- The body carries six swinging buckets at 24,000 rpm and sits on the drive hub.
- Datum: the axis, and the plane in which the buckets spin.
- Hub: bore 28 × 48 mm deep, mouth coned to 36 mm over 8 mm; two 4 mm drive pins on a 20 mm circle.
- Tie-down: 10 mm shaft with M8 tip, on a 14 mm washer; bushing M20 × 1, 8 mm long, at the top. The shaft's retaining ring, 16.2 mm across its lugs, sits 34 mm above the plane and rises 8 mm to the bushing.
- Six hangers, 60° apart, 0.8 mm above the plane: oblong shanks 17.85 × 11.85 mm, rear face at radius 28.5 mm, each on an M5 screw 8 mm long.
- Buckets, when level: spherical flange of radius 36.3 mm, centred 61.5 mm out, 49.4 mm across; barrel 31 mm where the root fillet ends. Each pushes outward with 119 kN.
- Buckets hang to 111 mm below the plane; the chamber floor is level with the hub's seat.
- Caps, when the buckets hang: a disc 35 mm across, centred 50.2 mm out, its top 16.6 mm below the plane. Each lifts 2.5 mm to unhook.
- Rotor at most 8 kg loaded, of which 1.4 kg is other parts.
- Autoclaved at 121 °C.
- 150 a year.

Titanium would take this body to nearly 8 kg, so it is 7075-T6, about 5 kg. It is turned from an upset forging and milled on five axes.

Six vee pockets, open below, leave webs of an even 24 mm, and 10 mm ribs under them tie rim to hub. Behind each arch the seat follows the flange's sphere, eased above and below. The arch has a radius of 16.4 mm, which clears the barrel by 0.9 mm beyond its root fillet.

At 107.5 mm the rim runs at 270 m/s, and as a ring would carry 2,810 × 270² = 205 MPa. A 2 mm slit over each arch cuts that path and ends in a 19 mm hole. The hanger sockets are oblong along the hoop stress, which disturbs it less than a tall slot would.

The foot lies 116 mm below the plane, so the buckets clear the floor. The fillet behind the seat is expected to pass yield locally on the first run; a proof spin must settle it.

The model, in build123d:

```python
"""Body."""

import math
from build123d import *

PLACES, FIRST = 6, -90  # the first bucket faces the front
PIVOT_R = 51
STROKE = 1.8  # of a hanger, with the flange on its seat
PIN_OFFSET = 0.8  # outward of the bucket's axis, so that the bucket lies level when it seats
HEAD_R, HEAD_TOP, HEAD_BOTTOM = 107.5, 51, -19
CROWN_R, CROWN_DROP, CROWN_ROUND, SHOULDER_ROUND = 50, 1.5, 400, 28
SKIRT_R, SKIRT_TOP, SKIRT_ROUND = 105, -7, 40
RIM_R, RECESS_R, RECESS_Z, BLEND = 85, 66, -13.6, 70  # the underside is dished over each cap
HUB_R, HUB_Z = 29, -26
RIB_W, RIB_FILLET = 10, 3  # a rib under each web ties the rim to the hub
STEM_R, STEM_FILLET = 20, 4
FOOT_R, FOOT_H, FOOT_Z, FOOT_FILLET, FOOT_ROUND = 28, 10, -116, 2, 0.6
RELIEF_D, RELIEF_R, SLIT_W = 19, 80, 2
ARCH_R, ARCH_ROUND, MOUTH_X, MOUTH_ANGLE = 16.4, 2.5, 102, 30
POCKET_BACK, POCKET_ROUND, POCKET_FILLET, WEB_W = 41.5, 17, 15, 24  # the pockets are vees, and leave webs of even width
SEAT_EASE, SEAT_WRAP = 1.2, 26  # the seat is the flange's sphere, but flatter up and down, and straight from so many degrees below the axis, which spares its tips
DRIVE_R, DRIVE_DEPTH, DRIVE_MOUTH_R, DRIVE_CONE = 14, 48, 18, 8  # takes the centrifuge's hub
DRIVE_PIN_D, DRIVE_PIN_L, DRIVE_PIN_OUT, DRIVE_PIN_R = 4, 20, 10, 10  # grooved pins, ISO 8741
SHAFT_BORE, TIP_BORE, WEB, CHAMBER_DEPTH = 14.5, 8.2, 12, 22  # the shaft's shoulder clamps the web
DISH_NOSE = HUB_R - RIB_W  # the radius that joins two ribs at the hub
DRIVE_TOP = FOOT_Z + DRIVE_DEPTH
WEB_TOP = DRIVE_TOP + WEB
BALL_R, BALL_DROP = 36.3, 8.7  # the flange's underside is a sphere, centred so far below the pin
SOCKET_W = 18
SOCKET_H = 12
SOCKET_FILLET = 2
HANGER_BACK = -22.5
SCREW_THREAD = 5
SCREW_PITCH = 0.8
TAP_DEPTH, TAP_DRILL_DEPTH = 9.5, 11
SOCKET_X = PIVOT_R + HANGER_BACK
BUSH_THREAD = 20
BUSH_PITCH = 1
BUSH_TAPPED = 10
UP = (Align.CENTER, Align.CENTER, Align.MIN)
ANGLES = [FIRST + k * 360 / PLACES for k in range(PLACES)]


def outline(*corners):
    """A closed face through corners (x, y) or (x, y, radius)."""
    with BuildSketch() as sketch:
        Polygon(*[c[:2] for c in corners], align=None)
        for x, y, radius in (c for c in corners if len(c) == 3):
            fillet(sketch.vertices().sort_by_distance((x, y))[0], radius)
    return sketch.sketch


def on_wall(x):
    """Half the width of a pocket's vee, at x from the rotor's axis."""
    half = math.pi / PLACES
    return x * math.tan(half) - WEB_W / 2 / math.cos(half)


def body_section():
    foot, tapped, chamber = FOOT_Z + FOOT_H, HEAD_TOP - BUSH_TAPPED, HEAD_TOP - CHAMBER_DEPTH
    core = (BUSH_THREAD - BUSH_PITCH) / 2
    return outline(
        (TIP_BORE / 2, DRIVE_TOP), (DRIVE_R, DRIVE_TOP), (DRIVE_R, FOOT_Z + DRIVE_CONE), (DRIVE_MOUTH_R, FOOT_Z),  # drive hole
        (FOOT_R, FOOT_Z, FOOT_ROUND), (FOOT_R, foot, FOOT_ROUND), (STEM_R, foot, FOOT_FILLET), (STEM_R, HUB_Z, STEM_FILLET),  # stem
        (HUB_R, HUB_Z), (RIM_R, HEAD_BOTTOM), (SKIRT_R, HEAD_BOTTOM),  # underside
        (HEAD_R, SKIRT_TOP, SKIRT_ROUND), (HEAD_R, HEAD_TOP - CROWN_DROP, SHOULDER_ROUND), (CROWN_R, HEAD_TOP, CROWN_ROUND),
        (BUSH_THREAD / 2, HEAD_TOP), (BUSH_THREAD / 2, tapped), (core, tapped), (core, chamber),  # centre bore
        (SHAFT_BORE / 2, chamber), (SHAFT_BORE / 2, WEB_TOP), (TIP_BORE / 2, WEB_TOP))


def tunnel(half, depth):
    """A room along x through half an outline: round above, and open below."""
    with BuildPart() as room:
        with BuildSketch():
            add(half)
        revolve(axis=Axis.X, revolution_arc=180)
        extrude(room.faces().filter_by(Plane.XY), depth, dir=(0, 0, -1))
    return room.part


def pocket():
    """The room of one bucket, along +x, with the seat behind the arch."""
    out, deep = HEAD_R + 2, 1 - HEAD_BOTTOM
    flare = ARCH_R + (out - MOUTH_X) * math.tan(math.radians(MOUTH_ANGLE))
    centre = PIVOT_R + STROKE + BALL_DROP - SEAT_EASE
    with BuildSketch() as arc:
        with Locations((0, SEAT_EASE)):
            Circle(BALL_R)
        Rectangle(2 * BALL_R - 1, out, align=(Align.CENTER, Align.MIN), mode=Mode.INTERSECT)
    seat = Pos(centre, 0) * Rot(0, SEAT_WRAP, 90) * tunnel(arc.sketch, 2 * BALL_R)
    vee = tunnel(outline((POCKET_BACK, 0), (out, 0), (out, on_wall(out)), (POCKET_BACK, on_wall(POCKET_BACK), POCKET_ROUND)), deep)
    arch = tunnel(outline((RELIEF_R, 0), (out, 0), (out, flare), (MOUTH_X, ARCH_R), (RELIEF_R, ARCH_R)), deep)
    with BuildPart() as room:
        add(vee)
        add(seat, mode=Mode.INTERSECT)
        fillet(room.edges(Select.NEW).filter_by_position(Axis.Z, HEAD_BOTTOM, HEAD_TOP), POCKET_FILLET)
        add(arch)
        fillet(room.edges(Select.NEW).filter_by_position(Axis.Z, HEAD_BOTTOM, HEAD_TOP), ARCH_ROUND)
    return room.part


def dish():
    """The room over one cap, along +x, between two ribs."""
    low, wide = HUB_Z - 1, (HEAD_R - RIB_W) * math.tan(math.pi / PLACES)
    with BuildPart() as room:
        with BuildSketch(Plane.YZ):
            add(outline((0, RECESS_Z), (0, low), (RIM_R, low), (RIM_R, HEAD_BOTTOM), (RECESS_R, RECESS_Z, BLEND)))
        revolve(axis=Axis.Z)
        with BuildSketch():
            add(outline((RIB_W, 0, DISH_NOSE), (HEAD_R, -wide), (HEAD_R, wide)))
        extrude(amount=low, mode=Mode.INTERSECT)
        fillet(room.edges(Select.NEW).filter_by_position(Axis.Z, HEAD_BOTTOM, 0), RIB_FILLET)
    return room.part


def hanger_socket():
    with BuildPart() as socket:
        with BuildSketch():
            SlotOverall(SOCKET_W, SOCKET_H)
        extrude(amount=-HANGER_BACK)
        fillet(socket.edges().group_by(Axis.Z)[0], SOCKET_FILLET)
    return socket.part


rooms, socket = (dish(), pocket()), hanger_socket()
with BuildPart() as body:
    with BuildSketch(Plane.XZ):
        add(body_section())
    revolve(axis=Axis.Z)
    with PolarLocations(0, PLACES, FIRST):
        for room in rooms:
            add(room, mode=Mode.SUBTRACT)
    with BuildSketch():  # slits take the hoop stress out of the rim, and end in holes
        with PolarLocations(RELIEF_R, PLACES, FIRST):
            Circle(RELIEF_D / 2)
            Rectangle(HEAD_R, SLIT_W, align=(Align.MIN, Align.CENTER))
    extrude(amount=HEAD_TOP, mode=Mode.SUBTRACT)
    floors = [Rot(0, 0, angle) * Pos(SOCKET_X, 0, PIN_OFFSET) * Plane.YZ.location for angle in ANGLES]
    with Locations(*floors):  # the hangers' sockets and their tapped holes
        add(socket, mode=Mode.SUBTRACT)
        Hole(SCREW_THREAD / 2, TAP_DEPTH)
        Hole((SCREW_THREAD - SCREW_PITCH) / 2, TAP_DRILL_DEPTH)
    with Locations((0, 0, DRIVE_TOP)), PolarLocations(DRIVE_PIN_R, 2):
        Cylinder(DRIVE_PIN_D / 2, DRIVE_PIN_L - DRIVE_PIN_OUT, align=UP, mode=Mode.SUBTRACT)

result = body.part
```
